Two tubes of a pool cleaner meet here and lead into one turning hose joint. Datum is this part's lower face, z = 0, with z along the tubes.

The tubes are 32 mm in diameter, at x = ±21.5, and end at z = 22. At the top sits a flanged bush: 40.1 mm in diameter, 15 mm long, its flange resting at z = 97. A collar holds the hose joint down. It stands at z = 75.3, has a 46 mm bore, and locks with a quarter turn by two opposite lugs. These are 15.4 mm wide and 2.9 mm high, reach in to 43.9 mm in diameter, and have their tops at z = 92.2.

Two bands end here as well, each 11 × 6 mm with 0.9 mm barbs. Their inner faces lie at x = −40.6, centred at z = 11, and at x = 40.6, centred at z = 15.5. Above its clip each band widens to a head that takes the pull, 15 mm wide on the first and 14 mm on the second; the heads' undersides lie at z = 21.6 and 26.1.

Hose and bands may each pull with 20 N; pressure pulses reach 1 bar. Stones of 15 mm pass. Plan for 30,000 a year.

The head takes cement at the tubes and needs stiff hooks at the top, so it is ABS. The outside narrows smoothly from an oblong over both tubes to a round neck, with walls of 2.5 to 4 mm up to the neck. Four ridges stand inside, where the ports run into the neck's bore. Under a plain outside they would be up to 6.9 mm thick from crest to outside, and would leave sinks and voids in the ABS. So the outside has a recess over each ridge, open toward its mould half. It brings the wall at the crest down to 3.5 mm; a deeper one would leave less than 2.5 mm beside the crest.

The sockets are 22 mm deep and 32.1 mm in bore. Each shoulder opens into a 30 mm port. The ports join in a room under the neck, whose bore is 40.4 mm at the top for the bush.

For the collar, a step centres its bore, and two hooks stand on the spigot with their undersides at z = 92.3. Each has a ramp, a stop at the end of the turn, and a bump that bites 0.35 mm into the lug's path, so the collar stays locked without a tool.

Three ribs at 9 mm pitch form each band's clip. Two mould halves part on the middle plane and form the hooks. One slide makes the sockets and clip slots, another the neck's bore.

The part in CadQuery (millimetres):

```python
"""Swivel head."""

import math
import cadquery as cq

WALL = 2.5
BORE_DRAFT = 0.6
PLAY = 0.2
LEAD_IN = 0.6
CLIP_BARB = 0.8
TUBE_D = 32
TUBE_LENGTH = 390
TUBE_PITCH = 43
TUBE_Z = 100
TUBE_X = TUBE_PITCH / 2
SOCKET_R, SOCKET_BORE_R = 18.7, TUBE_D / 2 + 0.05
PORT_R = 14.7
CLIP_RIB, CLIP_PITCH = 2.8, 9
CLIP_ROOT, CLIP_TIP_Y = (6, 20.2), 10               # out from the tube's centre, and half width; half width at the tip
CLIP_FLOOR, CLIP_POCKET = 19.1, 3.4                 # the slot's floor, out from the tube's centre; from there to the lips
ARM_CLIP_Z, ARM_CLIP_TIP = (100.8, 11), (27.5, 25.6)            # the middle rib and the ribs' reach; the second of each pair is this head's
STRAP_CLIP_Z, STRAP_CLIP_TIP = (52, 15.5), (29.5, 27)
CLIP_LENGTH = 2 * CLIP_PITCH + CLIP_RIB + 2 * PLAY
END_WIDTH = 11
HEAD_Z = 468
HEAD_SOCKET = TUBE_Z + TUBE_LENGTH - HEAD_Z
HEAD_ROWS = [(0, 40.2, 18.7), (11, 40.2, 18.7), (21, 40.2, 18.7), (29, 38.4, 19), (37, 34, 19.8), (46, 28, 21.4), (54, 24.4, 22.8), (62, 23.6, 23.2)]    # z, half length, half width
NECK_R, NECK_Z, NECK_RIBS, NECK_RIB_R, NECK_RIB = 23.8, 57, (62.5, 74.2), 25.8, 2.2
HEAD_FLOOR, HEAD_PORT_R, HEAD_PORT_TOP = HEAD_SOCKET + WALL, 15, NECK_Z - 1
NECK_TOP = NECK_RIBS[1] + NECK_RIB / 2
SPIGOT_R, SPIGOT_TOP, NECK_BORE_R = 21.8, 97, 20.2
LUG_R, LUG_Z, LUG_HEIGHT, LUG_WIDTH = 22.9, 17, 3, 15.4                 # the retainer's bayonet, from the neck's top
LUG_PILOT, DETENT, DETENT_R, DETENT_AT = 3, 0.35, 5, 26.5               # the step at its foot; the detent's height in the lug's path, its radius and angle
RETAINER_BORE_R = 23
LUG_BORE_R = SPIGOT_R + 0.15
RECESS_PLAN, RECESS_ROUND = [(15.2, 16.2), (24.2, 20.4), (9.2, 22.2)], 1.5      # x, y of a recess over an inner ridge, and its floor's radius
RECESS_ENDS = [(16, 25), (23, 22), (23, 57), (16, 54)]                          # y, z: the ends slope, and free the mould
FAR = 400


def slope(degrees):
    return math.tan(math.radians(degrees))


def polar(radius, degrees):
    return radius * math.cos(math.radians(degrees)), radius * math.sin(math.radians(degrees))


def smooth(rows, count):
    """Rows at even steps, on curves that pass through the given ones and never overshoot them."""
    steps = [math.dist(a[:3], b[:3]) for a, b in zip(rows, rows[1:])]
    rates = [[(v - u) / h for u, v in zip(a, b)] for a, b, h in zip(rows, rows[1:], steps)]
    slopes = [rates[0], *([2 * p * q / (p + q) if p * q > 0 else 0 for p, q in zip(a, b)] for a, b in zip(rates, rates[1:])), rates[-1]]
    out = []
    for i in range(count):
        s, k = i * sum(steps) / (count - 1), 0
        while k < len(steps) - 1 and s > steps[k]:
            s, k = s - steps[k], k + 1
        t, h = s / steps[k], steps[k]
        out.append([(1 + 2 * t) * (1 - t) ** 2 * a + t * (1 - t) ** 2 * h * p + t * t * (3 - 2 * t) * b + t * t * (t - 1) * h * q
                    for a, b, p, q in zip(rows[k], rows[k + 1], slopes[k], slopes[k + 1])])
    return out


def turned(*points):
    """A solid of revolution about z, from its (radius, z) corners."""
    return cq.Workplane("XZ").polyline(points).close().revolve(360, (0, 0, 0), (0, 1, 0))


def ring_rib(inner, outer, z, thick=NECK_RIB):
    """A rib round a neck, thinner at its tip."""
    return turned((inner, z - thick / 2), (outer, z - thick / 3), (outer, z + thick / 3), (inner, z + thick / 2))


def tube_socket(port_r, depth, port_depth):
    """A cemented socket for 32 mm pipe, z = 0 at its shoulder, with the port below it."""
    mouth = SOCKET_BORE_R + depth * slope(BORE_DRAFT)
    return turned((0, -port_depth), (port_r - port_depth * slope(BORE_DRAFT), -port_depth), (port_r, 0), (SOCKET_BORE_R, 0),
                  (mouth, depth - LEAD_IN), (mouth + LEAD_IN, depth), (mouth + LEAD_IN, depth + 1), (0, depth + 1))


def waist(half_width):
    """The outline of the pocket that keeps the walls even between two sockets."""
    radius = SOCKET_R - 0.1
    corner, middle = TUBE_X - math.sqrt(radius ** 2 - half_width ** 2), TUBE_X - radius
    return (
        cq.Sketch()
        .segment((-corner, -half_width), (corner, -half_width))
        .arc((corner, -half_width), (middle, 0), (corner, half_width))
        .segment((corner, half_width), (-corner, half_width))
        .arc((-corner, half_width), (-middle, 0), (-corner, -half_width))
        .assemble()
        .vertices()
        .fillet(1.2)
    )


def clip_ribs(middle, tip_x):
    """The three ribs of a clip on a tube's socket, pointing along x from the tube's centre and fading out at its sides."""
    root_x, root_y = CLIP_ROOT
    ribs = (
        cq.Workplane("XZ", origin=(tip_x / 2, 0, middle))
        .rarray(1, CLIP_PITCH, 1, 3)
        .rect(2 * tip_x, CLIP_RIB)
        .extrude(SOCKET_R + 2, taper=BORE_DRAFT)
        .mirror("XZ", union=True)
    )
    side = [(-root_x, PORT_R + 1), (-root_x, SOCKET_R - 1.5), (root_x, root_y), (tip_x, CLIP_TIP_Y)]
    points = [*[(x, -y) for x, y in side], *side[::-1]]
    plan = (
        cq.Sketch()
        .polygon([*points, points[0]])
        .vertices(">>X[1]")
        .fillet(12)
        .reset()
        .vertices(">X")
        .fillet(2)
        .reset()
    )
    return ribs.intersect(cq.Workplane(origin=(0, 0, middle - CLIP_LENGTH)).placeSketch(plan).extrude(2 * CLIP_LENGTH))


def clip_slot(floor, tip, bottom, top):
    """The way of a band's end through a clip's ribs: a pocket for the barbs, two lips that guide the end, and their lead-in."""
    mouth, lips = END_WIDTH / 2 + 0.1, floor + CLIP_POCKET
    pocket = mouth + CLIP_BARB + 0.1
    side = [(floor, pocket), (lips, pocket), (lips, mouth), (tip - 1.5, mouth), (tip + 1.5, mouth + 1.2)]
    return (
        cq.Workplane(origin=(0, 0, bottom))
        .polyline([*[(x, -y) for x, y in side], *side[::-1]])
        .close()
        .extrude(top - bottom)
    )


FRONT_TUBE, REAR_TUBE = cq.Location((-TUBE_X, 0, 0), (0, 0, 180)), cq.Location((TUBE_X, 0, 0))        # x points out from the tube's centre


def head_loft(wall=0):
    rows = smooth(HEAD_ROWS, 14)
    sections = []
    for k, (z, length, width) in enumerate(rows):
        before, after = rows[max(k - 1, 0)], rows[min(k + 1, len(rows) - 1)]
        inset = wall * math.hypot(1, (after[1] - before[1]) / (after[0] - before[0]))
        section = cq.Workplane(origin=(0, 0, z)).slot2D(2 * max(length - inset, width - wall + 0.3), 2 * (width - wall))
        sections.append(section.val())
    return cq.Workplane(obj=cq.Solid.makeLoft(sections))


def bayonet_hook():
    """The retainer's lug turns in under a ramp, rides over a detent and comes against a stop; z = 0 is the face that holds it down."""
    stop = LUG_WIDTH / 2 + 0.1
    end = stop + LUG_HEIGHT
    hook = (
        cq.Workplane("XZ")
        .polyline([(-end, LEAD_IN), (-stop, 0), (stop, 0), (stop, -LUG_HEIGHT), (end, -LUG_HEIGHT), (end, LUG_HEIGHT), (-end, LUG_HEIGHT)])
        .close()
        .extrude(-LUG_R - 1)
        .intersect(cq.Workplane().circle(LUG_R).extrude(2 * LUG_HEIGHT, both=True))
    )
    detent = (
        cq.Workplane(origin=(0, 0, -LUG_HEIGHT))
        .pushPoints([polar(LUG_BORE_R + DETENT - DETENT_R, 90 + DETENT_AT)])
        .circle(DETENT_R)
        .extrude(LUG_HEIGHT + 1)
    )
    return hook.union(detent)


def head_skin():
    pilot = NECK_TOP + LUG_PILOT
    # neck, a step that centres the retainer, and the spigot
    skin = head_loft().union(
        turned((0, NECK_Z - 5), (NECK_R - 3, NECK_Z - 5), (NECK_R, NECK_Z), (NECK_R, NECK_TOP), (RETAINER_BORE_R, NECK_TOP), (RETAINER_BORE_R, pilot - 1),
               (SPIGOT_R, pilot), (SPIGOT_R, SPIGOT_TOP - 0.3), (SPIGOT_R - 0.3, SPIGOT_TOP), (0, SPIGOT_TOP)))
    for turn in (0, 180):
        skin = skin.union(bayonet_hook().rotate((0, 0, 0), (0, 0, 1), turn).translate((0, 0, NECK_TOP + LUG_Z)))
    for z in NECK_RIBS:
        skin = skin.union(ring_rib(NECK_R - 0.5, NECK_RIB_R, z))
    return (
        skin
        .union(clip_ribs(ARM_CLIP_Z[1], ARM_CLIP_TIP[1]).val().moved(FRONT_TUBE))
        .union(clip_ribs(STRAP_CLIP_Z[1], STRAP_CLIP_TIP[1]).val().moved(REAR_TUBE))
    )


def head_outlet():
    taper, mouth = (SPIGOT_TOP - HEAD_FLOOR) * slope(BORE_DRAFT), NECK_BORE_R + LEAD_IN / 2
    outlet = turned((0, HEAD_FLOOR), (NECK_BORE_R - taper, HEAD_FLOOR), (NECK_BORE_R, SPIGOT_TOP - LEAD_IN), (mouth, SPIGOT_TOP), (mouth, SPIGOT_TOP + 1), (0, SPIGOT_TOP + 1))
    within = head_loft(WALL).union(cq.Workplane(origin=(0, 0, NECK_Z)).circle(NECK_R + 1).extrude(SPIGOT_TOP))
    return outlet.intersect(within)


def head_inlets():
    """Both sockets with their ports, the pocket between them, and the slots of the two clips."""
    within = head_loft(WALL).union(cq.Workplane().box(FAR, FAR, FAR).translate((0, 0, HEAD_SOCKET + 0.5 - FAR / 2)))
    socket = tube_socket(HEAD_PORT_R, HEAD_SOCKET, HEAD_PORT_TOP - HEAD_SOCKET).rotate((0, 0, 0), (1, 0, 0), 180)
    inlets = (
        socket.translate((-TUBE_X, 0, HEAD_SOCKET))
        .union(socket.translate((TUBE_X, 0, HEAD_SOCKET)))
        .intersect(within)
        .union(cq.Workplane(origin=(0, 0, -1)).placeSketch(waist(SOCKET_R - WALL)).extrude(HEAD_SOCKET + 1, taper=BORE_DRAFT))
    )
    for place, middle, tip in ((FRONT_TUBE, ARM_CLIP_Z[1], ARM_CLIP_TIP[1]), (REAR_TUBE, STRAP_CLIP_Z[1], STRAP_CLIP_TIP[1])):
        inlets = inlets.union(clip_slot(CLIP_FLOOR, tip, -1, middle + CLIP_LENGTH / 2 + 1).val().moved(place))
    return inlets


def ridge_recesses():
    """Recesses in the outside, over the four ridges where the ports run into the neck's bore: they keep the walls even, and open toward the mould halves."""
    plan = cq.Sketch().polygon([*RECESS_PLAN, RECESS_PLAN[0]]).vertices("<Y").fillet(RECESS_ROUND).reset()
    return (
        cq.Workplane()
        .placeSketch(plan)
        .extrude(SPIGOT_TOP)
        .intersect(cq.Workplane("YZ").polyline(RECESS_ENDS).close().extrude(FAR))
        .mirror("XZ", union=True)
        .mirror("YZ", union=True)
    )


result = head_skin().cut(ridge_recesses()).cut(head_inlets()).cut(head_outlet())
```
